This piece holds the swivel bearings of a pallet truck's hand tiller, 300 a year.

The datum is the top face of an 8 mm steel bridge, on the swivel axis. The bridge has a 58.4 mm hole and four M5 threads on a 72 mm circle. Two 6005 bearings, 25 × 47 × 12 mm, carry the shaft, with a 30 mm spacer tube between their inner rings. A felt drag ring, 49 mm inside and 58 mm outside, lies on the housing's top face at 42 mm above the datum. A stop plate turns below, its top 20 mm under the datum. On the bridge, an antenna begins 44 mm from the axis and screw heads 49 mm.

A worker may pull sideways with 200 N at the grip, 733 mm above the datum. It works indoors. The tiller must not feel loose.

The sideways pull decides the length. I let the housing run from 18 mm below the bridge's top to 42 mm above it, 60 mm in all, with a bearing flush at each end. Their middles are then 48 mm apart. The pull acts 745 mm above the lower one's, so the upper bearing takes 200 × 745/48 = 3.1 kN, within a 6005's static rating.

The housing is turned from 6061-T6 and drilled. Both seats are 0.02 mm under 47 mm, so the outer rings are pressed in without play. Between them, a 41 mm bore leaves shoulders for the rings and clears the spacer.

The body is 58 mm across. It drops through the bridge's hole, leaves 5.5 mm of wall round the bearings and gives the felt its seat. An 84 mm flange, 6 mm thick, rests on the bridge and takes the four screws, 2 mm clear of the antenna. The lower end stays 2 mm above the stop plate.

The part in FreeCAD (millimetres):

```python
"""Tiller housing, from its lower end upward: the bridge's top face is at z = 18. BRIDGE_TOP, HOUSING_LOW and HOUSING_TOP are heights above the floor."""

import math
import FreeCAD as App
import Part
from FreeCAD import Vector

N7 = 0.02
LEAD = 0.5
CLEAR = {3: 3.4, 4: 4.5, 5: 5.5, 6: 6.6, 8: 9, 10: 11}  # clearance holes, ISO 273
B6005 = (25, 47, 12)
BRIDGE_TOP = 548
HOUSING_LOW = 530
HOUSING_TOP = 590
HOUSING_D = 58
HOUSING_PCD = 72


def polar(r, degrees):
    return r * math.cos(math.radians(degrees)), r * math.sin(math.radians(degrees))


def circle_of(diameter, count, start=0):
    return [polar(diameter / 2, start + 360 * k / count) for k in range(count)]


def turned(*corners):
    """A piece revolved about z through corners (diameter, z), or (diameter, z, chamfer)."""
    points = [Vector(c[0] / 2, 0, c[1]) for c in corners]
    half = []
    for i, c in enumerate(corners):
        p = points[i]
        if len(c) > 2:
            for q in (points[i - 1], points[(i + 1) % len(points)]):
                half.append(p + (q - p).normalize() * c[2])
        else:
            half.append(p)
    face = Part.Face(Part.makePolygon(half + half[:1]))
    return face.revolve(Vector(0, 0, 0), Vector(0, 0, 1), 360)


seat, wide, high, flange = B6005[1] - N7, B6005[2], HOUSING_TOP - HOUSING_LOW, BRIDGE_TOP - HOUSING_LOW
housing = turned((seat, 0, LEAD), (HOUSING_D, 0, LEAD), (HOUSING_D, flange), (84, flange), (84, flange + 6, LEAD), (HOUSING_D, flange + 6), (HOUSING_D, high, LEAD),
                 (seat, high, LEAD), (seat, high - wide), (41, high - wide), (41, wide), (seat, wide))
housing = housing.cut([Part.makeCylinder(CLEAR[5] / 2, high, Vector(x, y, 0)) for x, y in circle_of(HOUSING_PCD, 4, 45)])

result = housing
Part.show(result)
```
